Design the end piece for a drone's arm, a square aluminium tube 18 mm outside with 1 mm walls. Three 3 mm motor wires come out along the floor of the bore and have to turn up and back to a motor on top of the arm, protected from knocks and from the tube's cut edge. The motor's mounting plate, 18 mm wide, lies on the tube's top and stops 6 mm short of its end. The arm flies in rain, so no water may collect, and the piece carries no load but its own weight and the odd bump. We need 80 a year.

With 80 a year and almost no load, I print it in PA12 and glue it on. It is a sleeve open at the top: the motor plate reaches to 6 mm from the tube's end, and the cap overlaps the tube by 9 mm, so a closed sleeve would hit the plate.

The sides have 0.1 mm of play for the glue and are 1.4 mm thick. A short flare at the mouth starts the cap on the tube.

Beyond the tube is a well, 12 mm long and 16 wide, in which the wires turn upward. Its floor is level with the floor of the bore, so they run out without a step. A 3 mm hole in the well's floor lets rain out. The end wall is 2 mm thick, and the outer corners are rounded to 1.5 mm.

A plain well would leave one cut edge bare: the end of the tube's roof, round which the wires turn back to the motor. Only their own stiffness would keep them off it, and a wire that chafes through there can stop the rotor in flight. So a bar runs across the well, against the tube's end: 2 mm thick, from 3 mm below the tube's top to 1 mm above it, and rounded above and below, since the wires pass both. That leaves the wires 10 mm of the well's length.

CAD program (FreeCAD, mm):

```python
"""Arm cap. x runs out along the arm from the drone's centre, so the tube ends at x = 442; z = 0 is the tube's axis."""

import FreeCAD as App
import Part
from FreeCAD import Vector

arm_side, arm_wall = 18, 1
arm_bore = arm_side - 2 * arm_wall
arm_end = 442
well_drain_d = 3
cap_wall, cap_tip, cap_end_wall = 1.5, 456, 2
cap_from, cap_floor = 433, 3
cap_w = arm_side + 2 * cap_wall
edge_bar_t, edge_bar_h, edge_bar_rise = 2, 4, 1  # rise: over the tube's top
start = cap_from
floor = cap_floor

play = 0.1
sleeve = Part.makeBox(cap_tip - start, cap_w, arm_side + floor, Vector(start, -cap_w / 2, -arm_side / 2 - floor))
tip_edges = [e for e in sleeve.Edges
             if e.CenterOfMass.x > cap_tip - 0.01 and abs(e.CenterOfMass.y) > cap_w / 2 - 0.01]
sleeve = sleeve.makeFillet(1.5, tip_edges)

half, lead = arm_side / 2 + play, 0.5
outline = [(start, -half - lead), (start + lead, -half), (arm_end, -half), (arm_end, half), (start + lead, half), (start, half + lead)]
points = [Vector(x, y, -arm_side / 2) for x, y in outline]
socket = Part.Face(Part.makePolygon(points + points[:1])).extrude(Vector(0, 0, arm_side))
sleeve = sleeve.cut(socket)

well = Part.makeBox(cap_tip - cap_end_wall - arm_end, arm_bore, arm_side, Vector(arm_end, -arm_bore / 2, -arm_bore / 2))
sleeve = sleeve.cut(well)
drain = Part.makeCylinder(well_drain_d / 2, arm_side, Vector((arm_end + cap_tip - cap_end_wall) / 2, 0, -arm_side / 2 - floor - 1))
sleeve = sleeve.cut(drain)

# bar that keeps the wires off the cut end of the tube's roof
bar_r = edge_bar_t / 2
bar_top = arm_side / 2 + edge_bar_rise
bar_bottom = bar_top - edge_bar_h
y = -arm_side / 2
p1 = Vector(arm_end, y, bar_bottom + bar_r)
p2 = Vector(arm_end + edge_bar_t, y, bar_bottom + bar_r)
p3 = Vector(arm_end + edge_bar_t, y, bar_top - bar_r)
p4 = Vector(arm_end, y, bar_top - bar_r)
slot = Part.Wire([
    Part.Arc(p1, Vector(arm_end + bar_r, y, bar_bottom), p2).toShape(),
    Part.LineSegment(p2, p3).toShape(),
    Part.Arc(p3, Vector(arm_end + bar_r, y, bar_top), p4).toShape(),
    Part.LineSegment(p4, p1).toShape(),
])
bar = Part.Face(slot).extrude(Vector(0, arm_side, 0))
sleeve = sleeve.fuse(bar).removeSplitter()

result = sleeve
Part.show(result)
```
